This is the visible face of a 24-port rack patch panel. It joins an inner wall that holds the jacks to the rack. Sizes are in mm from the middle of the face: x right, y rearward, z up.

- Rack: finished face 482.6 ±0.3 by 43.6 ±0.2; M6 screws on 465.1 by 31.75; 450 between posts.
- Jack noses: 24, each 14.5 wide and 16 high, at 18.4 pitch. Undersides at z −6.7 (odd, from the left) and −9.7 (even). Each rises 0.42 while rocking in, but must not lift 1.
- Inner wall: 444 wide, from z −20.25 to 20.05, front at y 9.5, with a top flange turned forward to y 2.8. Pegs of 2.4 stand 0.75 above its top at x ±66 and ±198, y 5.7; they set it sideways and in depth.
- Its five feet, 20 wide, at x 0, ±106 and ±212, need joining from below. Pegs under them are centred at y 26.2.
- Load: 50 N of cables, 86 behind the face.
- Light grey; washed after joining; 30,000 a year.

The cables twist the plate with 50 × 86 = 4300 N·mm, which the ears pass to the rack screws. I fold a channel from 1.5 mm DC01 steel, in a progressive die that the volume justifies, and powder coat it after joining.

The windows are 15.1 by 17.0 mm. With 0.07 mm of powder a side they leave 0.61 mm above a nose, which is between the 0.42 mm it needs and the 1 mm that would free it. The webs between them are 3.3 mm, over two thicknesses, so they punch cleanly.

The top flange is 9 mm deep. Its four notches are 2.6 mm wide and end at y 4.5, where the pegs bottom. Below, five tongues run to y 25, under the feet and up to their pegs, as laps for spot welds. Between them the flange stops at 7 mm, and the wash drains through the 2.5 mm slot that remains.

Reliefs 3.25 mm deep pass the ends of the folds, so the corners beside the ears don't tear.

The part in FreeCAD (millimetres):

```python
"""Front plate. Origin: the middle of the face."""

import FreeCAD as App
import Part
from FreeCAD import Vector

T = 1.5                     # sheet of the front plate
BEND_R = 1.0                # inside radius of the folds
CORNER_R = 1.0              # corners of the blanks
PANEL_W = 482.6
PANEL_H = 43.5              # stays within 43.65 when coated
RACK_PITCH_X = 465.1
RACK_PITCH_Z = 31.75
RACK_SLOT_L = 10.5
RACK_SLOT_W = 6.6           # for M6
BODY_W = 444.0              # passes the 450 between the posts
EAR_R = 2.0
TOP_FLANGE = 9.0            # depth of the front plate's top flange
BOTTOM_FLANGE = 7.0         # leaves a slot before the inner wall, through which the wash drains
TONGUE_END = 25.0           # the bottom flange runs on under each foot of the inner wall as a spot-weld lap
RELIEF_W = T                # notch between flange and ear
RELIEF_DEPTH = BEND_R + 1.5 * T     # reaches past the fold so that the corner doesn't tear
PORTS = 24
PORT_PITCH = 18.4
STAGGER = 3.0               # odd ports stand this much above even ones
WINDOW_W = 15.1
WINDOW_H = 17.0             # coated, 0.6 over the nose: more than the 0.4 it rises as it rocks in, less than the rib that holds it
PORT_R = 0.3
PEG_D = 2.4
NOTCHES = 4                 # a tack weld fills each
NOTCH_PITCH = 132.0
NOTCH_W = PEG_D + 0.2
NOTCH_DEPTH = 4.5
DEPTH = 100.0               # of the whole panel
STRAPS = 5                  # they bear the cables, one on each foot
STRAP_W = 20.0
STRAP_PITCH = (BODY_W - STRAP_W) / (STRAPS - 1)

X = Vector(1, 0, 0)
Y = Vector(0, 1, 0)
Z = Vector(0, 0, 1)


def row(count, pitch):
    """Evenly spaced places about the middle of the panel, from the left."""
    return [(i - (count - 1) / 2) * pitch for i in range(count)]


def port_centres():
    """(x, z) of the ports, from port 1 on the left."""
    return [(x, (-1) ** i * STAGGER / 2) for i, x in enumerate(row(PORTS, PORT_PITCH))]


def edges_along(shape, axis):
    """Straight edges parallel to the axis."""
    return [e for e in shape.Edges
            if isinstance(e.Curve, Part.Line) and abs(e.Curve.Direction.dot(axis)) > 0.999]


def slot(centre, length, width, along, normal):
    """Round-ended slot, one sheet deep from its centre towards the normal."""
    u = along * ((length - width) / 2)
    v = normal.cross(along) * (width / 2)
    tip = along * (length / 2)
    a, b, c, d = centre - u - v, centre + u - v, centre + u + v, centre - u + v
    wire = Part.Wire([
        Part.LineSegment(a, b).toShape(),
        Part.Arc(b, centre + tip, c).toShape(),
        Part.LineSegment(c, d).toShape(),
        Part.Arc(d, centre - tip, a).toShape(),
    ])
    return Part.Face(wire).extrude(normal * T)


z = PANEL_H / 2

# Channel, its bottom flange cut back to five tongues, its top flange notched
profile = [
    (0, -z), (TONGUE_END, -z), (TONGUE_END, T - z), (T, T - z),
    (T, z - T), (TOP_FLANGE, z - T), (TOP_FLANGE, z), (0, z), (0, -z),
]
wire = Part.makePolygon([Vector(-BODY_W / 2, py, pz) for py, pz in profile])
plate = Part.Face(wire).extrude(Vector(BODY_W, 0, 0))
for y, radius in ((T, BEND_R), (0, BEND_R + T)):
    folds = [e for e in edges_along(plate, X) if abs(e.CenterOfMass.y - y) < 1e-3]
    plate = plate.makeFillet(radius, folds)

gap_w = STRAP_PITCH - STRAP_W
strap_gaps = [
    Part.makeBox(gap_w, DEPTH - BOTTOM_FLANGE, PANEL_H, Vector(x - gap_w / 2, BOTTOM_FLANGE, -PANEL_H))
    for x in row(STRAPS - 1, STRAP_PITCH)
]
notches = [
    slot(Vector(x, TOP_FLANGE, z), 2 * NOTCH_DEPTH, NOTCH_W, Y, -Z)
    for x in row(NOTCHES, NOTCH_PITCH)
]
plate = plate.cut(strap_gaps + notches)
corners = [
    e for e in edges_along(plate, Z)
    if any(abs(e.CenterOfMass.y - y) < 1e-3 for y in (TOP_FLANGE, BOTTOM_FLANGE, TONGUE_END))
]
plate = plate.makeFillet(CORNER_R, corners)

# Ears, with bend reliefs and rack slots
ear_w = (PANEL_W - BODY_W) / 2
reliefs = [
    slot(Vector((BODY_W + RELIEF_W) / 2, 0, side * z), 2 * RELIEF_DEPTH, RELIEF_W, Z, Y)
    for side in (-1, 1)
]
rack_slots = [
    slot(Vector(RACK_PITCH_X / 2, 0, side * RACK_PITCH_Z / 2), RACK_SLOT_L, RACK_SLOT_W, X, Y)
    for side in (-1, 1)
]
ear = Part.makeBox(ear_w, T, PANEL_H, Vector(BODY_W / 2, 0, -z))
ear = ear.makeFillet(EAR_R, [e for e in edges_along(ear, Y) if e.CenterOfMass.x > RACK_PITCH_X / 2])
ear = ear.cut(reliefs)
corners = [
    e for e in edges_along(ear, Y)
    if e.CenterOfMass.x < RACK_PITCH_X / 2 and abs(e.CenterOfMass.z) > z - T / 2
]
ear = ear.makeFillet(CORNER_R, corners).cut(rack_slots)
ears = [ear, ear.mirror(Vector(0, 0, 0), X)]

# Keystone windows
window = Part.makeBox(WINDOW_W, T, WINDOW_H, Vector(-WINDOW_W / 2, 0, -WINDOW_H / 2))
window = window.makeFillet(PORT_R, edges_along(window, Y))
windows = [window.translated(Vector(px, 0, pz)) for px, pz in port_centres()]

result = plate.fuse(ears).cut(windows).removeSplitter()
Part.show(result)
```
